- Bottom side member of a welded rover frame, one on each side.
- Datum: underside at mid-length, x lengthwise. The frame ends at x = ±315.
- Wheel boxes stand on it 25 mm above the datum, from x = 165 to 315 at each end.
- Cross members 25 mm square butt against its inner face, centred at x = ±90 and ±302.5.
- A cover plate hangs below on M6 screws at x = ±59, ±177 and ±295. Their threaded inserts need a 9 mm hole and 21 mm of depth.
- Load: 515 N at mid-length, with supports 530 mm apart, and three times that on bumps.
- Wet and muddy outside.
- 200 a year.

The wheel boxes fix the height at 25 mm, so the choice left is the section. Square S235 tube, 25 x 25 x 2, gives flat faces for every weld and room inside for the inserts: 23 mm to the far wall, for 21 mm of nut.

The weakest section is at the inserts nearest the middle, x = ±59, where a 9 mm hole takes metal from the tension side. The moment there is 257 N x 206 mm = 53 N m and the section modulus about 920 mm3, so the stress is 58 MPa. On bumps it reaches some 173 MPa, under the steel's 235.

The rail is sawn square to 630 mm. Its six holes go through the lower wall only, which leaves the top whole under the boxes. They are drilled in a jig, so that they match the cover plate.

The model, in FreeCAD:

```python
"""Lower rail, drawn upside down: the wall with the holes is on top. The origin is the tube's centre at mid-length, 12.5 mm from the underside."""

import FreeCAD as App
import Part
from FreeCAD import Vector

NUT_HOLE = 9
TUBE, TUBE_WALL, TUBE_R = 25, 2, 3
FRAME_X = 315
TRAY_SCREWS = (-295, -177, -59, 59, 177, 295)
length = 2 * FRAME_X
holes = TRAY_SCREWS


def rounded_bar(size, radius):
    """Square bar along x, centred on the origin, with its long edges rounded."""
    bar = Part.makeBox(length, size, size, Vector(-length / 2, -size / 2, -size / 2))
    long_edges = [e for e in bar.Edges if e.BoundBox.XLength > length / 2]
    return bar.makeFillet(radius, long_edges)


part = rounded_bar(TUBE, TUBE_R).cut(rounded_bar(TUBE - 2 * TUBE_WALL, TUBE_R - TUBE_WALL))
for x in holes:
    part = part.cut(Part.makeCylinder(NUT_HOLE / 2, TUBE, Vector(x, 0, 0)))

result = part
Part.show(result)
```
